The upper contact of an outdoor fuse cutout is a bronze leaf pressed down by a coil spring. This part holds the spring's upper end and shelters it from rain. The datum is the clamp bolt's axis, at the face on which the part sits; x runs outward.

- One 5/16 inch bolt with a 16 mm washer clamps it on a stack of straps up to 32 mm wide, which continue outward and downward beneath it. The top strap, on which it sits, is 28.5 mm wide.
- A terminal's upright stands behind it: stay within 19.5 mm of the bolt on that side.
- Spring seat: centred at x = 96, 6.3 mm below the datum face, tilted 5.5° so that it faces slightly inward. The spring is 23 mm in diameter.
- A post with a 6 mm tenon is riveted in at the centre of that seat.
- The spring pushes up with 46 N, and with 88 N when the leaf is lifted fully.
- Beyond x = 60, stay less than 25 mm below the datum face, clear of the lifted leaf.
- 30 years' life; 20,000 a year.

This is a cantilever with a spring under its far end: 88 N × 96 mm = 8.4 N m at the bolt. A flat strip 45 mm wide and 3 mm thick would see about 8,400 / 56 = 150 MPa beside its bolt hole, close to what soft steel stands, and any sag would cost contact force. So the sheet is pressed into a channel with sides 15 mm deep, which also shelter the spring's upper coils from rain.

DC01 takes this forming well. The inside corner radius is 5 mm, more than the 3.04 mm thickness, and the sides open by about 3° so that the part leaves the punch.

Inside, the channel is about 39 mm wide and straddles the 32 mm straps. It starts 19 mm behind the bolt, just clear of the terminal. Beyond the clamp it bends down by 5.5° on a large radius, which sets the spring's seat square to the spring.

The holes are 8.7 mm for the bolt and 6.2 mm for the post's tenon. The lower corners at the tip are cut off at a slant. The part is galvanised.

The model, in CadQuery:

```python
"""Hood. The clamp bolt's axis is at x = 57 and the face on which the hood sits at z = 186.14; x runs outward, z up."""

from math import cos, radians, sin, tan
import cadquery as cq

BOLT_HOLE = 8.7
INSERT_Z = 164.5
INSERT_T = 12.7
BOLT_X = 57
INSERT_TOP = INSERT_Z + INSERT_T
PLATE_T = 4.76
LEAF_T = 1.52
HOOD_T = 3.04
TERMINAL_T = 2.66
LEAF_Z = INSERT_TOP + PLATE_T + LEAF_T / 2
TERMINAL_Z = LEAF_Z + (LEAF_T + TERMINAL_T) / 2
HOOD_TOP = TERMINAL_Z + TERMINAL_T / 2 + HOOD_T
HOOD_W, HOOD_H, HOOD_R, HOOD_BACK, HOOD_KINK, HOOD_TIP, HOOD_FALL = 45, 15, 8, 38, 88, 172, 5.5
SEAT = cq.Location((150, 0, 149.5), (0, HOOD_FALL, 0))
SEAT_GAP = (SEAT.inverse * cq.Location((HOOD_KINK, 0, HOOD_TOP))).toTuple()[0][2] - HOOD_T
POST_TENON = 6


def hood_form(inset, depth, over=0):
    """The solid channel that the hood wraps, inset from its outside."""
    half = HOOD_W / 2 - inset
    foot = half + (depth - inset) * 0.05
    section = (
        cq.Sketch()
        .polygon([(-foot, -depth), (foot, -depth), (half, -inset), (-half, -inset), (-foot, -depth)])
        .vertices(">Y")
        .fillet(HOOD_R - inset)
    )
    fall = radians(HOOD_FALL)
    bend = 100 * tan(fall / 2)  # from the kink to either end of its 100 mm radius
    ridge = (
        cq.Workplane("XZ")
        .moveTo(HOOD_BACK - over, HOOD_TOP)
        .lineTo(HOOD_KINK - bend, HOOD_TOP)
        .tangentArcPoint((HOOD_KINK + bend * cos(fall), HOOD_TOP - bend * sin(fall)), relative=False)
        .lineTo(HOOD_TIP + over, HOOD_TOP - (HOOD_TIP + over - HOOD_KINK) * tan(fall))
    )
    return cq.Workplane("YZ", origin=(HOOD_BACK - over, 0, HOOD_TOP)).placeSketch(section).sweep(ridge)


tip_cut = (
    cq.Workplane("XZ")
    .polyline([(HOOD_TIP - 9, 164), (HOOD_TIP + 3, 164), (HOOD_TIP + 3, 175)])
    .close()
    .extrude(HOOD_W, both=True)
)
bolt_hole = cq.Workplane("XY", origin=(BOLT_X, 0, HOOD_TOP)).circle(BOLT_HOLE / 2).extrude(6, both=True)
post_hole = (
    cq.Workplane(cq.Plane(SEAT))
    .workplane(offset=SEAT_GAP)
    .circle((POST_TENON + 0.2) / 2)
    .extrude(6, both=True)
)

result = (
    hood_form(0, HOOD_H)
    .cut(hood_form(HOOD_T, HOOD_H + 1, 1))
    .cut(tip_cut)
    .cut(bolt_hole)
    .cut(post_hole)
)
```
